At each rounded corner of a robot's upper body, a 1.5 mm stainless band with an inside radius of 98.5 mm has to pass vertical load to the tray below. Somebody may lean on the band with 200 N at that corner; the support is a spacer 14 mm across whose axis lies 27 mm inside the band, with an M4 screw coming up through it, and a moving skirt comes down to 7 mm above the spacer's top. Production takes 1,600 lugs a year, for indoor use.

From the band to the edge of the spacer the load has a 20 mm lever. I use a flat tongue of 4 mm 304, welded to the band and tapped M4. At 36 mm wide its section modulus is 96 mm³, so 200 N gives 4,000 / 96 = 42 MPa, well below yield. The 4 mm thickness leaves 3 mm under the skirt.

The outer edge is cut to the band's 98.5 mm radius. A straight edge would touch only at its two ends and leave up to 1.7 mm for the weld to fill.

The tongue ends 9 mm past the screw's axis, so it covers the whole spacer, and its free corners are rounded to 7 mm. The thread is made after welding, in one jig with the rest of the band, so that it meets the tray.

The model, in FreeCAD:

```python
"""Corner lug."""

import math

import FreeCAD as App
import Part
from FreeCAD import Vector

CORNER = 100
BAND_T = 1.5
LONG_LUG_T = 4
LUG_END = 7
CORNER_LUG, CORNER_LUG_W = 27, 36  # from the band to the screw's axis, and width: short and wide, to carry whoever leans on the band
BAND_SPACER_D = 14

radius = CORNER - BAND_T
end = CORNER_LUG + BAND_SPACER_D / 2 + 2
side = CORNER_LUG_W / 2
start = radius - math.sqrt(radius**2 - side**2)  # where the band's arc meets the lug's sides

arc = Part.Arc(Vector(start, side, 0), Vector(0, 0, 0), Vector(start, -side, 0)).toShape()
outline = Part.makePolygon([
    Vector(start, -side, 0),
    Vector(end, -side, 0),
    Vector(end, side, 0),
    Vector(start, side, 0),
])
face = Part.Face(Part.Wire([arc] + outline.Edges))
lug = face.extrude(Vector(0, 0, LONG_LUG_T))

# the two upright edges at the lug's end
corners = [
    e for e in lug.Edges
    if abs(e.CenterOfMass.x - end) < 0.01 and abs(e.CenterOfMass.z - LONG_LUG_T / 2) < 0.01
]
lug = lug.makeFillet(LUG_END, corners)
lug = lug.cut(Part.makeCylinder(4 / 2, LONG_LUG_T + 2, Vector(CORNER_LUG, 0, -1)))

result = lug
Part.show(result)
```
